- Carries a magnetic code disc on the rear end of a motor shaft, so that a fixed sensor can read the motor's angle.
- Datum: the shaft's end, with distances counted rearward.
- Shaft: 23.98 mm in diameter, with a flat 0.5 mm deep up to its end. A tube of 16 mm passes through it and turns separately.
- Brake: its rear face lies at -3.6 mm and has a 30 mm bore. Inside that, a turning hub ends at -8 mm.
- Code disc: 34.5 mm outside, 20 mm bore, 1 mm thick.
- Sensor face: at +3.5 mm. The gap to the disc must be 0.5 mm, although the parts before it add up to a few tenths of scatter.
- Speed 3,030 rpm; no load but the disc.
- 1,600 a year.

Scatter in the stack could use up most of the gap, so a fixed shoulder on the shaft would not do. The ring slides on the shaft instead. It is set with a 0.5 mm feeler between disc and sensor, then locked by an M2 set screw on the flat. Its inner step stays 1 mm clear of the shaft's end, so it never stops the ring too early.

There is little length behind the brake. A hub 28 mm in diameter and 2.5 mm long therefore reaches into the brake's bore and lengthens the guide on the shaft. The body is 30 mm in diameter, which leaves a 3 mm wall for the screw's thread.

A 19.96 mm pilot, 0.8 mm high, centres the disc for bonding and stays below its face. The bore there is 17 mm, clear of the tube.

All but the screw hole is round, so it is turned from 6061-T6 bar, cross-tapped and anodised.

The part in build123d (millimetres):

```python
"""Motor ring 20. z = 0 is the drive's seat in the housing; the shaft's end lies at z = -49.6, and rearward is -z."""

from dataclasses import dataclass
from build123d import *

PILOT_PLAY = 0.04
RECESS = 9  # the seat lies this deep in the housing
CASING_FLANGE = 4.5
CASING_WALL = 3
PLATE = 3
LIP = 1
WAVE_SPRING = 1.5
CAM_HUB = 5
FLAT_DEPTH = 0.5
OUTPUT_FLANGE = 4.5
OUTPUT_BOSS = 9
FRONT_MOUTH = 2
TUBE_WALL = 1.5
TUBE_SKIM = 0.2
BRAKE_LENGTH = 14
DISC_BORE = 20
DISC = 1
READ_HEAD, FEELER = 0.9, 0.5  # with the board screwed down, each ring is slid up to a feeler on its read head and locked there
DISC_GAP = READ_HEAD + FEELER
RING_D, RING_CLEAR, RING_SCREW = 30, 0.4, 1.6  # the turned rings that carry the discs; the set screw's distance from their back
RING_FLOAT, RING_HUB = 1, (2, 2.5)  # room between the ring's inner step and the shaft's end; wall and length of the ring's hub
SHORT_POST = 6
LONG_POST = 8
BOARD = 1.6
WEB = 6  # flange of a link
COVER_LAND = 0.7
COVER_GLAND = 1.15


@dataclass(frozen=True)
class Size:
    """The sizes of one two-axis module."""
    gear: int
    band: float
    band_width: float  # from the housing to the link
    barrel: float  # from the crossing of the axes to the end of the barrel
    stem: float  # to the end of the stem
    back: float  # to the end of the cap
    split: float  # to the cap's seam
    blend: float
    cover: float
    cover_round: float
    cover_circle: float
    race: float
    race_width: float
    race_screws: int
    race_screw_length: int
    hat: float
    spline: float
    spline_width: float
    pitch: float
    link_screws: tuple  # in each quarter turn
    stator: float
    stator_bore: float
    stack: float
    winding: float
    rotor_bore: float
    journal: float
    bearing: float
    bearing_width: float
    inner_seal: float
    nose: float
    outer_seal: float
    seal_width: float
    tube: float
    brake: float
    pilot: float
    bracket_spot: float
    wave: tuple  # washer behind the rear bearing: bore, sheet, free height, N/mm

    race_circle = property(lambda s: s.race - 6)
    spline_circle = property(lambda s: s.spline - {20: 8}.get(s.gear, 6))
    brake_circle = property(lambda s: s.brake - 6)
    casing = property(lambda s: s.stator + 2 * CASING_WALL)
    tail = property(lambda s: s.journal - 1)
    opening = property(lambda s: s.spline_circle + 9.5)
    collar = property(lambda s: s.band + 0.5)
    lead_radius = property(lambda s: (s.stator + s.stator_bore) / 4)
    bracket_at = property(lambda s: (s.spline_circle / 2 - 3, -1))
    lug_circle = property(lambda s: s.band - 17)
    tube_bore = property(lambda s: s.tube - 2 * TUBE_WALL)
    tube_seat = property(lambda s: s.tube - TUBE_SKIM)
    shaft_bearing = property(lambda s: (s.journal, s.bearing, s.bearing_width))
    wave_d = property(lambda s: s.bearing - 0.4)
    preload = property(lambda s: (s.wave[2] - WAVE_SPRING) * s.wave[3])
    cover_bore = property(lambda s: s.cover - 2 * COVER_LAND)
    cover_spigot = property(lambda s: s.cover_bore - 2 * COVER_GLAND)
    z_snap = property(lambda s: CASING_FLANGE + s.bearing_width)
    z_seal = property(lambda s: s.z_snap + 2.5)
    z_hat = property(lambda s: CASING_FLANGE + PLATE)
    z_race = property(lambda s: s.z_hat + s.hat + s.race_width)
    z_spline = property(lambda s: s.z_race + 1 + s.spline_width)
    z_cam = property(lambda s: s.z_spline - s.spline_width - CAM_HUB)
    z_nose = property(lambda s: s.z_spline + s.seal_width + 1.5)
    z_link = property(lambda s: s.z_spline + OUTPUT_FLANGE)
    z_web = property(lambda s: s.z_link + WEB)
    z_rim = property(lambda s: RECESS + s.band_width)
    z_stack = property(lambda s: CASING_FLANGE - 2 - s.winding - s.stack)
    z_wall = property(lambda s: s.z_stack - s.winding - 1)
    z_back = property(lambda s: s.z_wall - s.bearing_width - WAVE_SPRING - LIP)
    z_brake = property(lambda s: s.z_back - BRAKE_LENGTH)
    z_board = property(lambda s: s.z_brake - LONG_POST)
    z_motor_disc = property(lambda s: s.z_board + DISC_GAP + DISC)
    z_output_disc = property(lambda s: s.z_board - BOARD - DISC_GAP - DISC)
    z_spider = property(lambda s: s.z_board - BOARD - SHORT_POST)
    z_tail = property(lambda s: s.z_motor_disc + LIP + RING_FLOAT)
    z_end = property(lambda s: s.z_spider - LIP)
    z_tube = property(lambda s: s.z_link + OUTPUT_BOSS - FRONT_MOUTH - 0.2)


LARGE = Size(gear=20, band=95, band_width=15.5, barrel=67.5, stem=110, back=71, split=39, blend=19, cover=78, cover_round=5.5, cover_circle=62,
             race=90, race_width=17.5, race_screws=12, race_screw_length=35, hat=3, spline=70, spline_width=7.5, pitch=51, link_screws=(22.5, 45, 67.5),
             stator=70, stator_bore=51, stack=14, winding=5, rotor_bore=40, journal=25, bearing=37, bearing_width=7,
             inner_seal=40, nose=22, outer_seal=30, seal_width=4, tube=16, brake=64, pilot=40, bracket_spot=14, wave=(30.6, 0.4, 2.8, 42))
TO_X = Rot(0, 90, 0)


def motor_ring_screw(s):
    """The tip of its set screw on the shaft's flat."""
    return Pos(s.tail / 2 - FLAT_DEPTH, 0, s.z_brake - RING_CLEAR - RING_SCREW) * TO_X


def bores(face, points, d, depth, mode=Mode.SUBTRACT):
    """Plain holes into a face; a negative depth goes the other way."""
    with BuildSketch(face) as holes:
        with Locations(*points):
            Circle(d / 2)
    extrude(holes.sketch, amount=-depth, mode=mode)


def corners(profile):
    """Points (radius, z) of a profile of (diameter, z) or (diameter, z, chamfer)."""
    plain = [Vector(p[0] / 2, p[1]) for p in profile]
    points = []
    for k, p in enumerate(profile):
        ends = [plain[k] + (q - plain[k]).normalized() * p[2] for q in (plain[k - 1], plain[(k + 1) % len(plain)])] if len(p) > 2 else [plain[k]]
        points += [(e.X, e.Y) for e in ends]
    return points


def half_section(profile, at=Location()):
    with BuildSketch(Plane(at * Plane.XZ.location)) as half:
        with BuildLine():
            Polyline(*corners(profile), close=True)
        make_face()
    return half.sketch


def motor_ring_profile(s):
    """It slides on the shaft's tail, clear of its end, until its set screw locks the gap between code disc and read head."""
    (wall, length), pilot, face, back = RING_HUB, DISC_BORE - PILOT_PLAY, s.z_motor_disc - 0.8 * DISC, s.z_brake - RING_CLEAR
    hub, floor = s.tail + 2 * wall, s.z_tail - RING_FLOAT
    return [(s.tube + 1, face, 0.2), (pilot, face, 0.2), (pilot, s.z_motor_disc), (RING_D, s.z_motor_disc, 0.3), (RING_D, back, 0.3), (hub, back), (hub, back + length, 0.3),
            (s.tail, back + length, 0.3), (s.tail, floor), (s.tube + 1, floor)]


s = LARGE

with BuildPart() as ring:
    revolve(half_section(motor_ring_profile(s)), Axis.Z)
    bores(Plane(motor_ring_screw(s)), [(0, 0)], 2, -RING_D / 2)

result = ring.part
```
